- Upper half of a battery case that slides into a small quadcopter. Once closed, it must not open again without damage.
- Datum: x aft, z up, from the craft's origin; y from the middle.
- The ABS lower half ends at z = 34. It is 29 mm wide, from x = −26.8 to 46.3, but narrows aft of x = 41.5 to 22.2 mm at its end, with 1 mm walls, and a lip 0.45 mm wide and high along their inner edge.
- The tunnel's roof is at z = 41.4.
- Pouch cell inside: top at z = 38.7. It swells by up to 1.5 mm with age, and weighs 35 g.
- A bulkhead of the lower half, front face at x = −13.2, keeps the cell from the circuit board ahead, whose top is at z = 30.7.
- Power socket at the front: 11 mm wide, up to z = 37.2.
- A USB-C socket in the +y side, 8.9 mm wide about x = −19.5, ends at z = 33.9.
- The craft may hit a wall nose first.
- Quantity: 200,000 a year.

Height decides the wall here. The cell needs 1.5 mm to swell above z = 38.7, and the tunnel's roof is at 41.4. A 1 mm top with its outer face at z = 41.2 fits both, and leaves 0.2 mm to slide.

Screws would need bosses beside a cell that nearly fills the width. The lid is ABS like the lower half, so it is welded by ultrasound. A ridge 0.36 mm wide and 0.3 mm high runs round the outer part of the rim and melts first. It is left out at the two sockets, where there is nothing to weld to. A rebate inside it takes the lower half's lip.

When the craft hits a wall, the cell presses forward on the bulkhead. Two ribs hang from the lid just ahead of it and catch it. They also keep the board down, but end 0.15 mm above it, so that the welding horn does not shake the board.

The part draws straight from a two-part mould, with 1° of draft on its walls.

The model, in CadQuery:

```python
"""Battery lid."""

import math
import cadquery as cq

THIN = 1.0
DRAFT = 1.0
PLAY = 0.2  # at each side of a socket, in its opening
BATTERY = [(-26.8, 14.5, 2), (41.5, 14.5, 3), (46.3, 11.1, 3)]
BATTERY_Z = (26.2, 41.2)
BATTERY_SEAM_Z = 34.0
WELD_LIP, WELD_RIDGE = (0.45, 0.45), (0.36, 0.3)  # width and height of the locating lip, and of the energy director
PACK_BOARD, PACK_BOARD_Z = (-25.6, -13.4, 13.2), 29.9
POWER_SOCKET = (-26.6, -19.6, 5.5, 37.2)
USB_X, USB = -19.5, (8.9, 7.3, 3.2)  # USB type C
BOARD_T = 0.8


def tan(angle):
    return math.tan(math.radians(angle))


def outline(z, inset=0.0):
    """The battery's outline at z, its sides moved inward by inset."""
    points = [(x, -y) for x, y, _ in BATTERY] + [(x, y) for x, y, _ in reversed(BATTERY)]
    wire = cq.Wire.makePolygon([cq.Vector(x, y, 0) for x, y in points], close=True)
    wire = wire.fillet2D(BATTERY[1][2], [v for v in wire.Vertices() if v.X > 0])
    wire = wire.fillet2D(BATTERY[0][2], [v for v in wire.Vertices() if v.X < BATTERY[0][0] + 0.01])
    if inset:
        wire = wire.offset2D(-inset)[0]
    return cq.Workplane("XY").newObject([wire.translate(cq.Vector(0, 0, z))]).toPending()


def rib(x0, x1, y0, y1, z0, z1):
    """A rib on the right side and its mirror image on the left, from z0 down to z1."""
    grow = 2 * (z0 - z1) * tan(0.6)
    y = (y0 + y1) / 2
    return (
        cq.Workplane("YX", origin=((x0 + x1) / 2, 0, z0))
        .pushPoints([(y, 0), (-y, 0)])
        .rect(y1 - y0 + grow, x1 - x0 + grow)
        .extrude(z0 - z1, taper=0.6)
    )


def socket_opening(z):
    """From the seam to z: half of the opening for the power socket."""
    x0, x1, z0 = -30, BATTERY[0][0] + 2, BATTERY_SEAM_Z - 0.5
    return (
        cq.Workplane("XY", origin=((x0 + x1) / 2, 0, z0))
        .rect(x1 - x0, 2 * (POWER_SOCKET[2] + PLAY))
        .extrude(z - z0, taper=DRAFT)
    )


def usb_opening():
    z0, z1 = BATTERY_SEAM_Z + 1, PACK_BOARD_Z + BOARD_T - 0.1
    return cq.Workplane("YX", origin=(USB_X, 15, z0)).rect(6, USB[0] + 2 * PLAY).extrude(z0 - z1, taper=DRAFT)


def weld_lip(play=0.0):
    """The inner half of the base's wall, which stands up into the lid and locates it."""
    width, high = WELD_LIP
    low, top = BATTERY_SEAM_Z - 0.3, BATTERY_SEAM_Z + high + play
    return outline(low, THIN - width - play).extrude(top - low).cut(outline(low, THIN + 2 * play).extrude(top - low))


def energy_director():
    """The ridge round the lid's rim that melts into the base as the horn closes the seam."""
    (width, high), middle = WELD_RIDGE, THIN / 4

    def flank(side):
        wires = [
            outline(z, middle + side * w / 2).val()
            for z, w in ((BATTERY_SEAM_Z, width), (BATTERY_SEAM_Z - high, 0.04))
        ]
        return cq.Workplane(obj=cq.Solid.makeLoft(wires, True))

    return flank(-1).cut(flank(1)).cut(socket_opening(BATTERY_SEAM_Z + 1)).cut(usb_opening())


def make_battery_lid():
    top = BATTERY_Z[1]
    _, x1, half = PACK_BOARD
    lid = outline(BATTERY_SEAM_Z).extrude(top - BATTERY_SEAM_Z, taper=DRAFT).faces(">Z").edges().fillet(0.9)
    lid = lid.cut(outline(BATTERY_SEAM_Z - THIN, THIN).extrude(top - BATTERY_SEAM_Z, taper=DRAFT))
    lid = lid.cut(socket_opening(POWER_SOCKET[3] + 0.1))
    # ribs that back the bulkhead and keep the board on its ledges; they stop short of it, so that the horn does not shake it
    wall = BATTERY[0][1] - THIN
    for y, z in (
        (wall - 0.2, PACK_BOARD_Z + BOARD_T + 0.15),
        (wall + 0.3, BATTERY_SEAM_Z + WELD_LIP[1] + 0.1),
    ):
        lid = lid.union(rib(x1 - 1.1, x1 - 0.1, half - 3, y, top - THIN + 0.3, z))
    return lid.cut(weld_lip(0.05)).union(energy_director())


result = make_battery_lid()
```
